Two 5 mm aluminium plates, 56 mm apart, are tied together by posts, and each post also carries a gear whose teeth push it sideways with up to 2.4 kN; sixty a year are needed, partly exposed to mud. The plates have 10 mm bores and are drawn up by M6 × 12 flange screws. Measured from the middle between the plates, the gear's ball bearing, 15 mm in bore, lies from −4 to 5 mm, a case wall with an 18.2 mm hole lies from −8 to −6 mm and must be held from outside, and a loose sleeve fills the space from the bearing to the plate on the plus side and has to be clamped with it.

The push of 2.4 kN near mid-span gives 1.21 kN × 30.5 mm = 37 N m between the plates' middles. On the 15 mm bearing seat that is about 112 MPa, roughly half the yield of 303 stainless. This steel turns freely and needs no plating, which would upset the fits.

The steps do the locating. A 22 mm section runs from the minus plate to the case wall and holds it with its shoulder. An 18 mm neck passes through the wall, and its end stops the bearing. From there the shaft is 14.99 mm, so bearing and sleeve slide on from the other end.

That section ends 0.3 mm short of the plus plate, so the plate clamps the sleeve and not the shaft. The 9.99 mm spigots also end 0.3 mm below the plates' outer faces, so the screws pull on the plates. Both ends are tapped M6, 13 mm deep. There is no circlip groove to weaken the loaded length.

The part in build123d (millimetres):

```python
"""Idler shaft. Stands still, spigoted and screwed into both star plates. It has no groove, and bears both tooth forces at the peak torque with 110 MPa."""

import functools
from build123d import *

THREAD = {2.5: 0.45, 3: 0.5, 4: 0.7, 5: 0.8, 6: 1, 8: 1}  # coarse pitches, but for M8 x 1
LEAD_IN = 0.5  # chamfer unless another is given; this shaft takes PIN_EDGE
BEARINGS = {"698": (8, 19, 6), "6002": (15, 32, 9), "6004": (20, 42, 12), "6804": (20, 32, 7), "6807": (35, 47, 7)}  # bore, outside, width
STAR_T = 5
STAR_GAP = 56
GUIDE_T = 2
GUIDE_AT = 6
GEAR_W = 10
IDLER_BEARING = "6002"
POST_D, POST_NECK, POST_SPIGOT, POST_TAP, POST_SHORT = 22, 18, 10, 13, 0.3  # the idlers' shafts, which stand still as posts between the star plates


def steps(rows, edge=LEAD_IN):
    """Corners (r, z) of a turned face from rows (diameter, from, to); an outside corner is chamfered where its step has room."""
    points = []
    for k, (d, z0, z1) in enumerate(rows):
        before, after = rows[k - 1][0] if k else 0, rows[k + 1][0] if k + 1 < len(rows) else 0
        c0, c1 = (edge if d - other >= 4 * edge else 0 for other in (before, after))
        points += [(d / 2 - c0, z0), (d / 2, z0 + c0)][not c0:] + [(d / 2, z1 - c1), (d / 2 - c1, z1)][:1 + bool(c1)]
    return points


def bore_steps(rows, edge=LEAD_IN):
    """The same for a bore: both mouths are chamfered."""
    points = [(d / 2, z) for d, z0, z1 in rows for z in (z0, z1)]
    (r0, z0), (r1, z1) = points[0], points[-1]
    return [(r0 + edge, z0), (r0, z0 + edge), *points[1:-1], (r1, z1 - edge), (r1 + edge, z1)] if edge else points


def half_section(outside, bore=None, edge=LEAD_IN):
    """Half section of a turned piece about z."""
    inside = bore_steps(bore, edge) if bore else [(0, outside[0][1]), (0, outside[-1][2])]
    return Plane.XZ * Face(Wire.make_polygon(steps(outside, edge) + inside[::-1]))


@functools.cache
def tapped(d, depth):
    """Room of a blind thread below z = 0, with its core hole and the drill's point."""
    core, floor = (d - THREAD[d]) / 2, depth + 3 * THREAD[d]
    with BuildPart() as room:
        with BuildSketch(Plane.XZ):
            Polygon((0, 0), (0, -floor - 0.6 * core), (core, -floor), (core, -depth), (d / 2, -depth), (d / 2, 0), align=None)
        revolve(axis=Axis.Z)
    return room.part


FLIP = Rot(180, 0, 0)
GUIDE_OUT = GUIDE_AT + GUIDE_T
IDLER_SEAT = GEAR_W / 2 - BEARINGS[IDLER_BEARING][2]
PIN_EDGE = 0.3
POST_TO = STAR_GAP / 2 + STAR_T - POST_SHORT
IDLER_SHAFT = [
    (POST_SPIGOT - 0.01, -POST_TO, -STAR_GAP / 2),
    (POST_D, -STAR_GAP / 2, -GUIDE_OUT),
    (POST_NECK, -GUIDE_OUT, IDLER_SEAT),
    (BEARINGS[IDLER_BEARING][0] - 0.01, IDLER_SEAT, STAR_GAP / 2 - POST_SHORT),
    (POST_SPIGOT - 0.01, STAR_GAP / 2 - POST_SHORT, POST_TO),
]

with BuildPart() as shaft:
    revolve(half_section(IDLER_SHAFT, edge=PIN_EDGE), Axis.Z)
    with Locations(Pos(0, 0, POST_TO), FLIP * Pos(0, 0, POST_TO)):
        add(tapped(6, POST_TAP), mode=Mode.SUBTRACT)

result = shaft.part
```
